A robot's plastic skirt hangs under its base plate and must slide 8 mm when it touches something. Six of these parts carry it, so 9,000 are needed a year.

Datum: the plate's underside.
- Each is held by an M5 button-head screw, from below, into a thread in the plate.
- The skirt's flange is 3 mm thick, its underside 3.5 mm below the datum. It must slide freely and not drop off.
- The flange has slots, 9.6 mm wide at front and rear and 12 mm at the sides. The ends of the front slot stop the travel. The slots assume 9 mm at the sliding face.
- The skirt weighs under 1 kg. In the worst case one part takes 315 N sideways from the end of its slot.
- The floor is close: part and screw head together may reach 8 mm below the datum.
- Carpet dust and damp mopping.

At 9,000 a year this is a job for a bar-fed lathe, in free-cutting steel, with zinc plating against damp floors. A plain screw would clamp the skirt or wear its slot with its thread. A bush takes the clamping force itself and gives the plastic a smooth 9 mm face.

The sliding length is 3.5 mm for a 3 mm flange, so 0.5 mm of play remains when the screw is tight. The flange below is 20 mm across and 1.5 mm thick. Even with the skirt 1.5 mm to one side in a 12 mm slot, it still overlaps the edge by 2.5 mm.

The bore is 5.5 mm, for M5. If the screw alone took the 315 N, it would see 315 / 14.2 = 22 MPa in shear. With the 2.75 mm screw head the whole reaches 7.75 mm below the plate. The upper edge has a 0.3 mm chamfer.

CAD program (build123d, mm):

```python
"""Skirt bush."""

from build123d import *

CLEAR = {3: 3.4, 4: 4.5, 5: 5.5, 6: 6.6}  # clearance holes, ISO 273 medium
SKIRT_Z = 32.5
SLIDER_D = 9
SLIDER_FLANGE = (20, 1.5)
BASE_Z = 36


def turned(*points):
    """A solid of revolution about z, from the corners (r, z) of its section."""
    with BuildPart() as part:
        with BuildSketch(Plane.XZ):
            Polygon(*points, align=None)
        revolve(axis=Axis.Z)
    return part.part


def slider_profile():
    """r, z from the end that is screwed against the base plate, down to the flange that carries the skirt."""
    r, (flange, t), length = SLIDER_D / 2, SLIDER_FLANGE, BASE_Z - SKIRT_Z
    return [(r - 0.3, 0), (r, -0.3), (r, -length), (flange / 2, -length), (flange / 2, -length - t)]


profile = slider_profile()

result = turned((CLEAR[5] / 2, 0), *profile, (CLEAR[5] / 2, profile[-1][1]))
```
